In a cable stripper, each end of the blade shaft is pressed down by a spring and set in height by a hand-turned screw. A short bar above takes the force of both. The machine has two such bars, so 600 are needed a year.

Measured from the screw's axis:

- The screw is M12 by 1.75, upright, and turns in the bar to raise the shaft by up to 12 mm.
- Two pillars with M10 studs and 16 mm shoulders carry the bar, 49 mm in front and 49 mm behind.
- The spring presses from below through a seat 30 mm in diameter, with up to 2230 N. When a cut lifts the shaft off the screw, the bar bears all of it.
- A folded cover lies on top, with a wall 60 mm behind and a 2 mm inside radius.
- Pillar studs leave room for a bar up to 14 mm thick.

The bar is a small beam with a thread in its middle. It is sawn from bright flat S235, 30 by 12 mm, which needs no milling on its faces. The 30 mm width matches the spring's seat, and the 120 mm length reaches the cover's wall.

Its worst moment is 2230 × 98/4 = 54.6 N m, in the middle, where the M12 hole leaves 18 mm of width. The section there is 18 × 12²/6 = 432 mm³, so the stress is 126 MPa against a yield of 235 MPa. A bar 8 mm thick would see 284 MPa and stay bent.

The 12 mm also give the screw nearly seven turns of thread, cut straight into the bar, so no separate nut is needed. Two 11 mm holes, 98 mm apart, drop over the pillars' studs. The upper edges at both ends are bevelled 1.5 mm, since a sharp corner would foul the cover's bend, whichever end lies there.

The model, in build123d:

```python
"""Top bar."""

from build123d import *

HEAD_HALF = 60
FRAME_THICK = 30
JAMB_Y = 49
BAR_THICK = 12
BAR_BEVEL = 1.5
ADJUSTER_D = 12
CLEAR = {4: 4.5, 5: 5.5, 6: 6.6, 8: 9, 10: 11, 12: 13.5}
PX = (1, 0, 0)
NX = (-1, 0, 0)
PY = (0, 1, 0)
PZ = (0, 0, 1)
UP, DOWN = (Align.CENTER, Align.CENTER, Align.MIN), (Align.CENTER, Align.CENTER, Align.MAX)
SIDES = (-1, 1)


def facing(at, way, turn=0):
    """A place whose z points along way, turned about it."""
    across = PY if way[0] else NX if way[1] > 0 else PX
    return Plane(at, across, way).location * Rot(0, 0, turn)


def drill(d, depth, face, *points):
    """Holes into the face that looks that way."""
    with Locations(*[facing(p, face) for p in points]):
        Cylinder(d / 2, depth, align=DOWN, mode=Mode.SUBTRACT)


with BuildPart() as bar:
    Box(FRAME_THICK, 2 * HEAD_HALF, BAR_THICK, align=UP)
    chamfer(bar.edges().filter_by(Axis.X).group_by(Axis.Z)[-1], BAR_BEVEL)
    drill(CLEAR[10], BAR_THICK, PZ, *[(0, k * JAMB_Y, BAR_THICK) for k in SIDES])
    drill(ADJUSTER_D, BAR_THICK, PZ, (0, 0, BAR_THICK))

result = bar.part
```
